- Insulating base for the 125 A main fuse of a 58 V battery, on an earthed steel tray; flame-retardant; 10,000 a year.
- Datum: the middle of the base, on the tray.
- Two brass M8 studs at x = ±25.4. Each has a hexagonal body, 14 across flats and 9 high, with a groove round it; lug and fuse are clamped on its top face, 16 above the tray.
- Nuts are tightened to 6 N·m, and the plastic must not lie in the clamped joint.
- Bare live metal needs 3 mm through air and 4 mm along surfaces to the steel.
- The tray has M4 nuts at x = ±46.
- A cover is screwed down at y = ±20, 12 above the tray, with 2.9 mm tapping screws.
- The joints get warm at 80 A.

The studs have to be held against torque and kept off the steel, so I mould the base round them. PBT-GF30 V0 stays stiff when warm and is flame-retardant. The hexagon stops a stud from turning, and plastic in its groove stops it from pulling out.

Each stud stands in a round tower, 22 across, that ends at 15 mm. The brass stands 1 mm proud, so lug and fuse are clamped on metal and the joint cannot loosen as plastic creeps. Below the stud there is a closed floor of 2.5 mm, then a 4.5 mm hollow. This keeps live brass 7 mm off the tray and avoids a thick lump that would sink.

The plate is 2.5 mm thick and 106 long, with rounded ends round the M4 screws. Two ribs, 6 high, join the towers against the pull of the cables. A lobe at each side carries a boss for the cover, which ends 12 mm above the tray. Towers, ribs and bosses have 1 degree of draft, for a plain two-plate mould.

The model, in CadQuery:

```python
"""Fuse holder."""

import math
import cadquery as cq

CLEAR = {3: 3.4, 4: 4.5, 5: 5.5, 6: 6.6, 8: 9}
DRAFT = 1
BOSS_D = 6.5
BOSS_HOLE = 2.4
PIN_DRAFT = 0.6
FUSE_STUDS = 50.8
HOLDER_L, HOLDER_W, HOLDER_T, HOLDER_H, HOLDER_SCREWS, TOWER_D, HOLDER_ROOT_R = 106, 28, 2.5, 15, 92, 22, 0.8
HOLDER_RIB_T, HOLDER_RIB_H, HOLDER_RIB_OFF, HOLDER_LOBE, HOLDER_LOBE_R = 1.8, 6, 5, 11, 2
FUSE_COVER_Z = 12
FUSE_COVER_SCREWS = [(0, -20), (0, 20)]
FUSE_SEAT, STUD_FLATS, STUD_BODY, STUD_EDGE, STUD_GROOVE = 16, 14, 9, 0.6, (11, 3, 6)  # groove: across, from, to
STUD_CORNERS = STUD_FLATS / math.cos(math.radians(30))
STUD_D, STUD_THREAD, STUD_POINT, STUD_RELIEF, STUD_RELIEF_D = 8, 16, 0.8, 2.5, 6.4


def rod(d, z0, z1):
    """An upright cylinder."""
    return cq.Workplane("XY", origin=(0, 0, z0)).circle(d / 2).extrude(z1 - z0)


def hexagon(flats, z0, z1):
    """An upright hexagon."""
    corners = flats / math.cos(math.radians(30))
    return cq.Workplane("XY", origin=(0, 0, z0)).polygon(6, corners).extrude(z1 - z0)


def drafted(radius, length, angle=DRAFT):
    """The radius at the far end of a moulded pin or hole."""
    return radius - length * math.tan(math.radians(angle))


def make_fuse_stud():
    """Lug and fuse blade are clamped on the hexagon's face, z = 0, so no plastic lies in the joint."""
    groove, top, low = STUD_GROOVE
    return (
        rod(STUD_CORNERS + STUD_EDGE, -STUD_BODY, 0)
        .edges("%CIRCLE")
        .chamfer(1.5 * STUD_EDGE)
        .intersect(hexagon(STUD_FLATS, -STUD_BODY, 0))
        .cut(rod(2 * STUD_FLATS, -low, -top).cut(rod(groove, -low, -top)))  # the groove keys it into the holder
        .union(rod(STUD_RELIEF_D, 0, STUD_RELIEF))
        .union(rod(STUD_D, STUD_RELIEF, STUD_THREAD).faces(">Z").edges().chamfer(STUD_POINT))
    )


HOLDER_HOLES = [(s * HOLDER_SCREWS / 2, 0) for s in (-1, 1)]
FUSE_POSTS = [(s * FUSE_STUDS / 2, 0) for s in (-1, 1)]

# a lobe for each screw of the cover
lobes = (
    cq.Workplane("XY")
    .slot2D(2 * FUSE_COVER_SCREWS[-1][1] + HOLDER_LOBE, HOLDER_LOBE, 90)
    .extrude(HOLDER_T)
)
holder = (
    cq.Workplane("XY")
    .slot2D(HOLDER_L, HOLDER_W)
    .extrude(HOLDER_T)
    .union(lobes)
    .edges("|Z")
    .edges(
        cq.selectors.BoxSelector(
            (-HOLDER_LOBE / 2 - 1, -HOLDER_W / 2 - 1, 0),
            (HOLDER_LOBE / 2 + 1, HOLDER_W / 2 + 1, HOLDER_T),
        )
    )
    .fillet(HOLDER_LOBE_R)
    .cut(cq.Workplane("XY").pushPoints(HOLDER_HOLES).circle(CLEAR[4] / 2).extrude(HOLDER_T))
)

for places, d, top in ((FUSE_POSTS, TOWER_D, HOLDER_H), (FUSE_COVER_SCREWS, BOSS_D, FUSE_COVER_Z)):
    holder = holder.union(
        cq.Workplane("XY", origin=(0, 0, HOLDER_T))
        .pushPoints(places)
        .circle(d / 2)
        .extrude(top - HOLDER_T, taper=DRAFT)
    )

# ribs between the towers
ribs = (
    cq.Workplane("XY", origin=(0, 0, HOLDER_T))
    .pushPoints([(0, -HOLDER_RIB_OFF), (0, HOLDER_RIB_OFF)])
    .rect(FUSE_STUDS, HOLDER_RIB_T)
    .extrude(HOLDER_RIB_H, taper=DRAFT)
)
rib_middle = HOLDER_T + HOLDER_RIB_H / 2
holder = (
    holder.union(ribs)
    .edges(
        cq.selectors.BoxSelector(
            (-FUSE_STUDS / 2, -TOWER_D / 2, rib_middle - 0.5),
            (FUSE_STUDS / 2, TOWER_D / 2, rib_middle + 0.5),
        )
    )
    .fillet(2 * HOLDER_ROOT_R)  # where they meet the towers
)

pocket_h = FUSE_SEAT - STUD_BODY - HOLDER_T
holder = holder.cut(
    cq.Workplane("XY")
    .pushPoints(FUSE_POSTS)
    .circle(TOWER_D / 2 - HOLDER_T)
    .extrude(pocket_h, taper=DRAFT)
)

# roots of the towers, ribs and bosses, and the pockets' ceilings
tower_roots = cq.selectors.BoxSelector(
    (-40, -12, HOLDER_T - 0.1), (40, 12, pocket_h + 0.1)
)
boss_roots = cq.selectors.BoxSelector(
    (-1, -21, HOLDER_T - 0.1), (1, 21, HOLDER_T + 0.1)
)
holder = holder.edges(tower_roots + boss_roots).fillet(HOLDER_ROOT_R)

bore = cq.Workplane(
    obj=cq.Solid.makeCone(drafted(BOSS_HOLE / 2, FUSE_COVER_Z, PIN_DRAFT), BOSS_HOLE / 2, FUSE_COVER_Z)
)
for x, y in FUSE_COVER_SCREWS:
    holder = holder.cut(bore.translate((x, y, 0)))

stud = make_fuse_stud()
for x, y in FUSE_POSTS:
    holder = holder.cut(stud.translate((x, y, FUSE_SEAT)))

result = holder
```
